Each of a mower's two cutting motors spins a disc with six swinging blades at 2,900 rpm. Heights are below the motor hub's face, angles about its axis.

- Hub: 38 mm face, 16 mm centring boss, three M4 threads at radius 14, at 60°, 180° and 300°. Screws M4 × 8. A 13 mm nut sits on the boss.
- Outer blades: pivots at radius 85, at 0°, 120° and 240°. Inner ones: radius 73, at 60°, 180° and 300°.
- Blade seats: 14.7 mm down, facing up, and 20.7 mm down, facing down. On one disc the outer blades are above and the inner below; on the other, the reverse. One part serves both.
- Blade screws are M4. Blades swing all round, reaching 25.6 mm from the pivot, and each pulls with 27 N.
- A guard plate meets the underside at radius 73, at 90°, 210° and 330°, on M4 screws.
- The other disc's blades allow nothing beyond radius 100.

Wet grass, stones; 10,000 a year.

Six pivots on two levels, usable from either face, suggest a moulding with through holes. I use glass-filled nylon, 3 mm thick, for its strength under stone hits.

At each pivot a 10 mm boss makes the disc 6 mm thick, so its two ends are the two seats. A 5 mm hole runs through and takes an M4 insert from whichever side the blade is on. The three guard-plate bosses are closed on top.

The middle is dished. It lies on the hub, then a cone drops to the blade level at radius 48. An upper inner blade that folds right in still clears the cone by about 1 mm. The 16.2 mm centre hole fits the hub's boss and passes the nut.

The rim is at radius 84.5, with three lobes out to 95 round the outer pivots. That leaves at least 7.5 mm of plastic outside each insert hole: 27/(7.5 × 3) = 1.2 MPa. Between the lobes the inner blades stand free to cut.

The model, in CadQuery:

```python
"""Blade disc. z points up, and the motor hub's face lies at z = 84.2."""

import math
import cadquery as cq


def polar(r, count, first=0):
    return [(r * math.cos(a), r * math.sin(a)) for a in (math.radians(first + 360 * k / count) for k in range(count))]


WALL = 3  # load-bearing shells
RIB_DRAFT = math.tan(math.radians(0.6))
BLADE_Z = 62
OUTER_BLADE_R, INNER_BLADE_R = 85, 73  # pivots on the lobes and between them; the outer blades' circles overlap on the centre line
DISC_Z = BLADE_Z + 1.5
DISC_HUB_Z = 81.2
DISC_SCREWS = polar(14, 3, 60)
UPPER_BLADE_Z = DISC_Z + 6  # top of the pivots' bosses, which are as long as their M4 inserts
PLATE_Z, PLATE_SCREWS = 55, polar(73, 3, 90)
DISC_RIM, LOBE_R, LOBE_BLEND = (84.5, 95), 38, 22  # radius of disc and plate between the three lobes, and over them


def pegs(points, root, tip, d, draft=RIB_DRAFT):
    """Bosses along z, d across at the tip."""
    peg = cq.Solid.makeCone(d / 2 + (tip - root) * draft, d / 2, tip - root)
    return cq.Workplane("XY", origin=(0, 0, root)).pushPoints(points).eachpoint(lambda loc: peg.moved(loc), True)


def bores(points, z0, z1, d):
    return cq.Workplane("XY", origin=(0, 0, z0)).pushPoints(points).circle(d / 2).extrude(z1 - z0)


def lobed(between, over):
    """A round with three lobes, one over every second blade."""
    return (
        cq.Workplane("XY", origin=(0, 0, PLATE_Z - 1))
        .circle(between)
        .extrude(40)
        .union(bores(polar(over - LOBE_R, 3), PLATE_Z - 1, PLATE_Z + 39, 2 * LOBE_R))
        .edges("|Z")
        .filter(lambda e: abs(math.hypot(e.Center().x, e.Center().y) - between) < 0.01)
        .fillet(LOBE_BLEND)
    )


def disc_section(low, high):
    """The disc between two heights over its underside."""
    line = lambda lift: [(8.1, DISC_HUB_Z + lift), (29 + lift * 0.4, DISC_HUB_Z + lift), (48 + lift * 0.4, DISC_Z + lift), (100, DISC_Z + lift)]
    return cq.Workplane("XZ").polyline(line(low) + line(high)[::-1]).close().revolve(360, (0, 0), (0, 1))


pivots = polar(OUTER_BLADE_R, 3) + polar(INNER_BLADE_R, 3, 60)
result = (
    disc_section(0, WALL)
    .intersect(lobed(*DISC_RIM))
    .union(pegs(pivots, DISC_Z + 1, UPPER_BLADE_Z, 10))
    .union(pegs(PLATE_SCREWS, DISC_Z + 1, DISC_Z + 9, 10))
    .cut(bores(pivots + PLATE_SCREWS, DISC_Z - 1, DISC_Z + 7, 5))
    .cut(bores(DISC_SCREWS, DISC_HUB_Z - 1, DISC_HUB_Z + 4, 4.5))
)
```
